In a freezer's machine base, warm liquid propane has to get from the condensing unit to the cabinet above. Design that pipe. A switch cuts out at 25 bar.

Datum: cabinet front (y rearward) and ground (z). Both ends lie in one upright plane. Each is brazed into a copper socket, bore 6.1 and 10 deep: a tee that opens rearward at y 478, z 184, and a return bend that opens forward at y 760, z 355.

Other pipes cross this plane:

- a lagged suction pipe, 47.5 across, at y 690, z 279
- a hot gas pipe, 6 across, at y 690, z 345
- a tank pipe, 6 across, at y 500, z 204
- a cooled gas pipe, 6 across, at y 790, z 150

The rear grille is at y 848.5. A temperature probe, 20 long, clips on at y 620, z 184, and fits 6 mm pipe. The yearly number is 1,500.

Sockets and probe call for 6 mm tube. Soft copper brazes to the copper sockets and bends cold on a CNC bender. With a 0.8 mm wall, 25 bar gives 2.5 × 6 / (2 × 0.8) = 9.4 MPa, which is low even for soft copper.

The crossing pipes decide the route. From the return bend the pipe runs forward only to y 725, and drops there. That leaves 8 mm behind the lagging and 29 mm to the hot gas pipe. At z 184 it turns forward to the tee and passes 14 mm under the tank pipe.

So there are just two bends, both in one plane and both of 15 mm radius, 2.5 times the diameter. The upper end keeps 30 mm of straight tube, of which 10 mm enter the socket. The lower run is straight for 242 mm, which gives the probe a straight seat and the tee a straight end.

The part in FreeCAD (millimetres):

```python
"""Liquid pipe."""

import FreeCAD as App
import Part
from FreeCAD import Vector

FOAM_Y = 745
CASTOR_H = 100
PAN_T = 4
FLOOR = CASTOR_H + PAN_T
UNIT = (0, 227)
EXCHANGER_PORTS = (42, 20, 77)
LIQUID = (6, 0.8, 15)  # copper tube: outside, wall, bend radius
SOCKET = 10
TEE = 18
LOW_Y = FOAM_Y - EXCHANGER_PORTS[1]  # where the pipe drops
LIQUID_X = -177  # the upright plane of both ends, from the cabinet's middle
TAIL_END, LINK_Z = 770, 355  # y and z of the upper end, 10 inside the return bend
CONDENSING_UNIT_W = 380  # frame width, across the air
CONDENSING_UNIT_D = 450  # frame depth, along the air


def route(start, *moves):
    """Corners of a pipe; each move names what changes."""
    corners = [dict(zip("xyz", start))]
    for move in moves:
        corners.append({**corners[-1], **move})
    return [tuple(corner.values()) for corner in corners]


def link(x, *moves):
    return route((x, TAIL_END, LINK_Z), *moves)


UNIT_X = CONDENSING_UNIT_W / 2 - 13
UNIT_END = UNIT[1] + CONDENSING_UNIT_D / 2
TEE_AT = (-UNIT_X, UNIT_END + TEE - SOCKET, FLOOR + 80)


def bent_tube(tube, corners):
    """Round tube along the corners, which are all square."""
    outside, wall, bend = tube
    points = [Vector(*corner) for corner in corners]
    edges = []
    start = points[0]
    for before, corner, after in zip(points, points[1:], points[2:]):
        back = (before - corner).normalize()
        ahead = (after - corner).normalize()
        centre = corner + (back + ahead) * bend
        bend_start = corner + back * bend
        bend_middle = centre + (corner - centre).normalize() * bend
        bend_end = corner + ahead * bend
        edges.append(Part.LineSegment(start, bend_start).toShape())
        edges.append(Part.Arc(bend_start, bend_middle, bend_end).toShape())
        start = bend_end
    edges.append(Part.LineSegment(start, points[-1]).toShape())
    path = Part.Wire(edges)

    def rod(radius):
        profile = Part.Wire(Part.Circle(points[0], points[1] - points[0], radius).toShape())
        return path.makePipeShell([profile], True, False)

    return rod(outside / 2).cut(rod(outside / 2 - wall))


result = bent_tube(LIQUID, link(LIQUID_X, {"y": LOW_Y}, {"z": TEE_AT[2]}, {"y": TEE_AT[1] + TEE - SOCKET}))
Part.show(result)
```
